Two of these, one in each stern corner of a small boat, keep its stern up when the hull floods. x runs aft from the bow tip, y outward from the centreline, z up from the deck's top.
- At least 0.4 litres each, unaffected by water.
- Stands on a ramp that starts at x 731, z −135 and rises aft at 22° as far as x 856.
- The hull's side is at y 177.5; a motor controller, which gives off heat, reaches out to y 123.
- A stiffening plate under the deck has its underside at z −5.
- It enters through a deck opening that reaches y 125 and is pushed outward. On the way it crosses screw studs that stand 12 mm high, square to the ramp.
- 400 a year.

The free corner is a long wedge between ramp, side and deck, so the float is a block of closed-cell foam sawn to that shape. Foam keeps its buoyancy when punctured.

It is 110 mm long and 46 mm wide. Set against the side, it leaves 8.5 mm to the controller, so it doesn't lie against the warm case. The underside is mitred at 22°, so the block sits flat on the ramp and can be glued over its whole sole.

It can't fill the full height. The studs stand 12 mm square to a 22° slope, which is 12.9 mm measured upright, and the block has to be lifted over them. With its top at z −18 there are 13 mm below the plate, just enough. The height then runs from 116 mm in front to 72 mm aft, and the block displaces 0.47 litres.

The model, in CadQuery:

```python
"""Quarter float. It stands on the ramp. x and z are the boat's; y counts from the block's middle, which lies 154.5 off the centreline."""

from math import radians, tan
import cadquery as cq

SHELL = 1.5  # thickness of the hull's sides, bottom and ramp
DEPTH = 138
STEP_X = 856
ROOF_Z = -86
FLOOR_Z = SHELL - DEPTH
RAMP_ANGLE = 22
RAMP_X = STEP_X - (ROOF_Z - FLOOR_Z) / tan(radians(RAMP_ANGLE))
QUARTER_FLOAT_X, QUARTER_FLOAT_WIDTH, QUARTER_FLOAT_TOP = (733, 843), 46, -18  # front and back, width, and height of the top
RAMP = (RAMP_X - SHELL * tan(radians(RAMP_ANGLE / 2)), FLOOR_Z + SHELL)  # x and z of the foot of its dry face
QUARTER_FLOAT_SOLE = [(x, RAMP[1] + (x - RAMP[0]) * tan(radians(RAMP_ANGLE))) for x in QUARTER_FLOAT_X]

block = (
    cq.Workplane("XZ")
    .polyline([*QUARTER_FLOAT_SOLE, *[(x, QUARTER_FLOAT_TOP) for x in QUARTER_FLOAT_X[::-1]]])
    .close()
    .extrude(QUARTER_FLOAT_WIDTH / 2, both=True)
)

result = block
```
